A coupling nut has to turn freely on a connector's head and never come off. A hidden ring between the two does the holding.

- The head is 16.0 mm across, with a groove 0.8 mm wide and 14.1 mm at its root. In front of it a ramp rises from 15.0 to 16.0 mm.
- The nut's bore is 16.1 mm. It has a facing groove, 0.8 mm wide and 17.1 mm across, and a cone at its rear that narrows from 18.2 to 16.1 mm.
- The ring goes over the ramp first. The nut is then pushed on over it, and the ring must spring out into both grooves by itself.
- The nut pulls with up to 445 N along the axis.
- Yearly need: 10,000, for outdoor use.

The ring has to open, close and recover, so it is a split ring of phosphor bronze. Stamping from 0.6 mm strip gives it flat faces and leaves 0.2 mm of play in the grooves, enough for the nut to turn.

At rest it is 17 mm outside and 15.2 mm inside. It therefore overlaps the head by 0.4 mm and the nut by 0.45 mm. At 445 N the head's groove wall sees about 445 / 18 = 25 MPa.

The width of 0.9 mm is a balance. Closed to the nut's 16.1 mm bore, the ring is 14.3 mm inside and just clears the groove's root. Its bending strain is then about 0.33 %, which hard bronze strip takes elastically; a wider ring would strain more, and beyond 1.0 mm it would hit the root. Closing uses 2.8 mm of the 3.5 mm gap, so the ends never meet.

The part in OpenSCAD (millimetres):

```openscad
// Retaining ring.

$fn = 192;

RING_D = 17;
RING_W = 0.9;
RING_T = 0.6;
RING_GAP = 3.5;

linear_extrude(RING_T)
    difference() {
        circle(RING_D / 2);
        circle(RING_D / 2 - RING_W);
        translate([-RING_GAP / 2, 0])
            square([RING_GAP, RING_D]);
    }
```
